Pull and vibration on a gas tube are held by this small ring, which must bite into the tube when the nut is tightened. Heights are from the front ferrule's rear face, towards the nut.

- Front ferrule: 16.5 mm across, with a cup at 45° to the axis that opens to 15.6 mm at the rear face. The two rims must not meet.
- Nut: 17.7 mm bore, ending in a shoulder sloped 15° from square. The shoulder runs from 1.99 mm at the bore to 2.63 mm at the 12.9 mm tube hole.
- Tube: annealed stainless, 12.7 mm outside (12.83 at most), pushed in from the nut's side, sometimes with the fitting lying level.
- The nut pushes with up to 36 kN over 1.59 mm.
- It stays on the air side, to 150 °C.
- The shop can't surface-harden 316.

To bite, the ring needs a skin far harder than annealed tube. With 316 ruled out, it is 17-4PH in condition H1150, plasma nitrided 0.05 mm deep to 800 HV.

The nose is 13.6 mm across with a 35° cone. In the 45° cup its front edge touches first and is forced down onto the tube. It starts 1.0 mm inside the cup, and the rim begins 2 mm behind the nose, so 1.0 mm separates the two rims.

A 17.3 mm rim centres the ring in the nut. Its rear face matches the 15° shoulder and spreads 36 kN over 83 mm², or 432 MPa. A 0.3 mm fillet eases the corner under the rim.

Lying level, the ring sags 0.2 mm in the nut. A lead-in 0.5 mm wide and 1 mm deep lets the tube lift it.

It is turned from bar with drive face, bore and cone in one chucking. The nose is then faced sharp and left untumbled.

The model, in CadQuery:

```python
"""Back ferrule. Z = 0 is the nose, 1 mm inside the cup from the front ferrule's rear face; +Z points towards the nut."""

import cadquery as cq
from math import radians, tan

TUBE_BORE = 12.9  # +-0.03, clears the largest tube of 12.83
BACK_D = 17.3  # centres the back ferrule in the nut's chamber
BACK_L, BACK_NOSE_D, BACK_NOSE_ANGLE = 3.5, 13.6, 35
BACK_WALL_D = 15.6
BACK_RIM_Z, BACK_RIM_R = 2, 0.3
FUNNEL_D, FUNNEL_DEPTH = 13.9, 1  # lead-in by which the tube lifts a sagging back ferrule
DRIVE_ANGLE = 15  # from square: the back ferrule's rear face and the nut's shoulder


def slope(angle):
    return tan(radians(angle))


BACK_CONE_L = (BACK_WALL_D - BACK_NOSE_D) / 2 / slope(BACK_NOSE_ANGLE)
DRIVE_DROP = (BACK_D - FUNNEL_D) / 2 * slope(DRIVE_ANGLE)


ferrule = (
    cq.Workplane("XZ")
    .moveTo(TUBE_BORE / 2, 0)
    .lineTo(BACK_NOSE_D / 2, 0)
    .lineTo(BACK_WALL_D / 2, BACK_CONE_L)
    .lineTo(BACK_WALL_D / 2, BACK_RIM_Z - BACK_RIM_R)
    .tangentArcPoint((BACK_WALL_D / 2 + BACK_RIM_R, BACK_RIM_Z), relative=False)
    .lineTo(BACK_D / 2, BACK_RIM_Z)
    .lineTo(BACK_D / 2, BACK_L - DRIVE_DROP)
    .lineTo(FUNNEL_D / 2, BACK_L)
    .lineTo(TUBE_BORE / 2, BACK_L - FUNNEL_DEPTH)
    .close()
    .revolve(360, (0, 0), (0, 1))
)

result = ferrule
```
